The collar joins a filter's foam column to its pump head and leads the water into the pump.

Datum: z from the lower seam, x from the front. Below, a chamber 57 mm deep has an opening 1.8 mm inside its outline, bead seats at z = -4 front and rear, and foam up to z = -9.

Above, at z = 16, sits a head 69.5 mm deep and 55 wide. Its skirt lies 2.95 mm inside the outline. Four tongues carry 6.5 mm beads at z = 5.5, y = ±16, front and rear. Its 22 mm outlet ring is centred at z = 19 in front. Thumb dishes, 1.5 mm deep at x = 55.5, run on down both sides.

The pump's inlet tube, at x = 27, ends at z = 2.3: 18 mm bore, 21 mm outside, widening upward by 8 degrees. Its cover must not back out.

Joints: carry 7 N, part at 15 to 40 N. 100,000 a year.

A shallow ABS tray does the job, with a plug below and an open rim above.

Its 2 mm floor lies 0.3 mm under the pump's cover, so the cover cannot back out. An 18 mm hole matches the inlet, and a ring 2.5 mm tall round it takes the tube with 0.1 mm of play. Its 8 degree taper centres the tube as the head comes down, and makes the pump draw through the foam.

Foam sucked against the hole would choke it. Twelve radial ribs, 1.2 mm thick, reach down 7 mm from the floor and keep the foam away, so water can gather from the whole section.

The wall is 2.8 mm, because the thumb dishes take 1.5 mm of it. The rim has seats for the head's front beads and windows for the rear ones, and a notch of 11.2 mm radius for the outlet ring. The plug's own beads are ramped to let go under a straight pull.

CAD program (FreeCAD, mm):

```python
"""Collar."""

import math
import FreeCAD as App
import Part
from FreeCAD import Vector

LENGTH, WIDTH = 81, 55
SIDE_R = 270
FRONT_R = 300
CORNER_R = 5.5
SIDE_CENTRE = SIDE_R - WIDTH / 2
CHAMBER_L, HEAD_L = 57, 69.5
DRAFT, PLAY, ROOT_R = 0.6, 0.3, 0.6
COLLAR_H = 16
WALL = 1.8
COLLAR_WALL = 2.8
FLOOR = 2
SPIGOT_H = 7
SPIGOT_WALL = 1.6
SPIGOT_PLAY = 0.15
SPIGOT_LEAD = 0.8
MOUTH_LEAD = 0.5
BEAD_OUT, BEAD_W, BEAD_LAND, BEAD_LEAD, BEAD_HOLD, BEAD_DOWN, WINDOW_H = 0.6, 7, 0.6, 26, 36, 4, 3.2
TONGUE_Y = (-16, 16)
TONGUE_DOWN = 10.5
STANDOFFS, STANDOFF_T = 12, 1.2
GRIP_X, GRIP_Z, GRIP_R, GRIP_DEEP = 55.5, (-2, 16.5), 42, 1.5
OUTLET_Z = 3
RING_D = 22
PUMP_X = 27
COVER_WALL = 1.5
INLET_D = 18
INLET_RING_H = 2.5
INLET_TAPER = 8
INLET_PLAY = 0.1

ORIGIN, Y_AXIS, Z_AXIS = Vector(0, 0, 0), Vector(0, 1, 0), Vector(0, 0, 1)


def rise(length, angle=DRAFT):
    return length * math.tan(math.radians(angle))


def side_y(x):
    """Half the width of the outline at x."""
    return math.sqrt(SIDE_R**2 - (x - LENGTH / 2) ** 2) - SIDE_CENTRE


def heading(start, end):
    return math.atan2(end.y - start.y, end.x - start.x)


def arc(centre, radius, start, end):
    return Part.Arc(Part.Circle(centre, Z_AXIS, radius), start, end).toShape()


def plan(length, inset=0, corner=1, narrow=0):
    """The far half of the outline, cut off at length. Front and back fall away from the middle seam, as draft for the side slides.

    narrow moves the whole outline further in, rounded corners included.
    """
    lean = math.radians(1)
    back = length - inset - narrow / math.cos(lean)
    side, side_r = Vector(LENGTH / 2, -SIDE_CENTRE, 0), SIDE_R - inset - narrow
    front, front_r = Vector(FRONT_R, -rise(FRONT_R, 1), 0), FRONT_R - inset - narrow
    front_corner_r = max(CORNER_R - inset, 1) - narrow
    back_corner_r = max(corner - inset, 1) - narrow

    # Centre of the front corner, tangent to the side and front arcs
    span = front - side
    gap = span.Length
    near, far = side_r - front_corner_r, front_r - front_corner_r
    along = (near**2 - far**2 + gap**2) / (2 * gap)
    across = math.sqrt(near**2 - along**2)
    front_corner = side + span * (along / gap) + Vector(-span.y, span.x, 0) * (across / gap)

    # Centre of the back corner, tangent to the back line and the side arc
    out = Vector(math.cos(lean), math.sin(lean), 0)
    up = Vector(-math.sin(lean), math.cos(lean), 0)
    along = back * math.cos(lean) - back_corner_r - side.dot(out)
    across = math.sqrt((side_r - back_corner_r) ** 2 - along**2)
    back_corner = side + out * along + up * across

    back_turn = heading(side, back_corner)
    side_turn = heading(side, front_corner)
    front_turn = heading(front, front_corner)
    seam_turn = math.pi - math.asin(-front.y / front_r)
    seam_front = Vector(front.x + front_r * math.cos(seam_turn), 0, 0)
    seam_back = Vector(back, 0, 0)
    return Part.Wire([
        Part.LineSegment(seam_back, back_corner + out * back_corner_r).toShape(),
        arc(back_corner, back_corner_r, lean, back_turn),
        arc(side, side_r, back_turn, side_turn),
        arc(front_corner, front_corner_r, side_turn, front_turn),
        arc(front, front_r, front_turn, seam_turn),
        Part.LineSegment(seam_front, seam_back).toShape(),
    ])


def half_tub(length, inset, start, end, angle=DRAFT, corner=1, edge=0, lead=0):
    """The far half of a tub."""
    outline = plan(length, inset, corner).translated(Vector(0, 0, start))
    if angle:
        narrowed = plan(length, inset, corner, rise(abs(end - start), angle)).translated(Vector(0, 0, end))
        half = Part.makeLoft([outline, narrowed], True, True)
    else:
        half = Part.Face(outline).extrude(Vector(0, 0, end - start))
    # All bottom edges but the one on the middle seam
    bottom = [
        e for e in half.Edges
        if abs(e.CenterOfMass.z - min(start, end)) < 0.001 and e.CenterOfMass.y > 0.001
    ]
    if edge:
        half = half.makeFillet(edge, bottom)
    if lead:
        half = half.makeChamfer(lead, bottom)
    return half


def both_halves(half):
    return half.fuse(half.mirror(ORIGIN, Y_AXIS)).removeSplitter()


def tub(length, inset, start, end, angle=DRAFT, corner=1, edge=0, lead=0):
    """The outline drawn from one height to another, narrowing by the draft angle; edge rounds its bottom, lead chamfers it."""
    return both_halves(half_tub(length, inset, start, end, angle, corner, edge, lead))


def beads(length, wall, down=BEAD_DOWN, places=(0,), width=BEAD_W):
    tip, low, high = wall + rise(down) - BEAD_OUT, -down - BEAD_LAND / 2, -down + BEAD_LAND / 2
    bars = [
        Part.makeBox(length, width, SPIGOT_H, Vector(0, y - width / 2, -down - SPIGOT_H / 2))
        for y in places
    ]
    return (
        tub(length, tip, low, high, 0, corner=CORNER_R)
        .fuse(tub(length, tip, low, low - 1.8, BEAD_LEAD, corner=CORNER_R))
        .fuse(tub(length, tip, high, high + 1.2, BEAD_HOLD, corner=CORNER_R))
        .common(Part.makeCompound(bars))
    )


def mouth(length, wall, z, down=BEAD_DOWN, places=(0,)):
    # What is cut from a rim at z that takes a spigot: a lead-in and the beads' seats
    # The rear beads sit in windows
    top = z - down + BEAD_LAND / 2 + rise(BEAD_OUT, 90 - BEAD_HOLD)
    windows = [
        Part.makeBox(length, BEAD_W + 1, WINDOW_H, Vector(length / 2, y - (BEAD_W + 1) / 2, top - WINDOW_H))
        for y in places
    ]
    return (
        Part.makeCompound(windows)
        .fuse(beads(length, wall, down, places, BEAD_W + 1).translated(Vector(0, 0, z)))
        .fuse(tub(length, wall - MOUTH_LEAD, z, z - 1, 35, corner=wall + 0.7))
    )


def spigot(length, wall):
    # The plug below z = 0 that enters a mouth of that wall
    return tub(length, wall + SPIGOT_PLAY, 0, -SPIGOT_H, 1, corner=wall + 1.6, lead=SPIGOT_LEAD)


def spigot_hollow(length, wall, height=SPIGOT_H, thick=SPIGOT_WALL):
    return tub(length, wall + SPIGOT_PLAY + thick, -height, 0, 1)


def grip_hollow():
    """The far one of the dished finger grips, with z = 0 on the seam between housing and collar."""
    low, high = GRIP_Z
    slant = GRIP_R * math.sqrt(0.5)
    out = (GRIP_R - GRIP_DEEP) / SIDE_R
    x = GRIP_X + out * (GRIP_X - LENGTH / 2)
    y = side_y(GRIP_X) + out * (side_y(GRIP_X) + SIDE_CENTRE)
    foot, head = Vector(0, 0, low - GRIP_R), Vector(0, 0, high + GRIP_R)
    profile = Part.Wire([
        Part.Arc(foot, Vector(slant, 0, low - slant), Vector(GRIP_R, 0, low)).toShape(),
        Part.LineSegment(Vector(GRIP_R, 0, low), Vector(GRIP_R, 0, high)).toShape(),
        Part.Arc(Vector(GRIP_R, 0, high), Vector(slant, 0, high + slant), head).toShape(),
        Part.LineSegment(head, foot).toShape(),
    ])
    return Part.Face(profile).revolve(ORIGIN, Z_AXIS, 360).translated(Vector(x, y, 0))


def saddle():
    """The collar's notch for the outlet ring."""
    return Part.makeCylinder(RING_D / 2 + 0.2, 35, Vector(-30, 0, COLLAR_H + OUTLET_Z), Vector(1, 0, 0))


def collar_room():
    return tub(HEAD_L, COLLAR_WALL, COLLAR_H, FLOOR, edge=ROOT_R)


def standoff_outline(start, inset, z):
    x1, x2, y = start + inset, start + WIDTH / 2 - inset, STANDOFF_T / 2 - inset
    return Part.makePolygon([
        Vector(x1, -y, z), Vector(x2, -y, z), Vector(x2, y, z), Vector(x1, y, z), Vector(x1, -y, z)
    ])


def make_collar():
    inlet, ring = INLET_D / 2, INLET_D / 2 + COVER_WALL + INLET_PLAY - rise(PLAY, INLET_TAPER)
    flare, top = ring + rise(INLET_RING_H, INLET_TAPER), FLOOR + INLET_RING_H
    pump = Vector(PUMP_X, 0, 0)
    # keep the sponge off the inlet
    start = PUMP_X + inlet + 0.3
    standoff = Part.makeLoft(
        [standoff_outline(start, 0, 0), standoff_outline(start, rise(SPIGOT_H), -SPIGOT_H)], True, True
    )
    standoffs = Part.makeCompound(
        [standoff.rotated(pump, Z_AXIS, i * 360 / STANDOFFS) for i in range(STANDOFFS)]
    ).common(tub(CHAMBER_L, WALL + SPIGOT_WALL - 0.3, -SPIGOT_H, 0, 0))
    # the cover's inlet plugs into this ring, so that the pump draws through the sponges
    points = [(ring, FLOOR), (flare + 1, FLOOR), (flare + 0.95, top), (flare, top), (ring, FLOOR)]
    inlet_ring = Part.Face(
        Part.makePolygon([Vector(PUMP_X + r, 0, z) for r, z in points])
    ).revolve(pump, Z_AXIS, 360)
    half = half_tub(HEAD_L, 0, 0, COLLAR_H, 0, lead=PLAY).cut(
        grip_hollow().translated(Vector(0, 0, COLLAR_H))
    )
    return (
        both_halves(half)
        .fuse(spigot(CHAMBER_L, WALL))
        .fuse(beads(CHAMBER_L, WALL))
        .cut(spigot_hollow(CHAMBER_L, WALL))
        .fuse(standoffs)
        .cut(collar_room())
        .cut(mouth(HEAD_L, COLLAR_WALL, COLLAR_H, TONGUE_DOWN, TONGUE_Y))
        .cut(saddle())
        .fuse(inlet_ring)
        .cut(Part.makeCylinder(inlet, FLOOR, pump))
        .removeSplitter()
    )


result = make_collar()
Part.show(result)
```
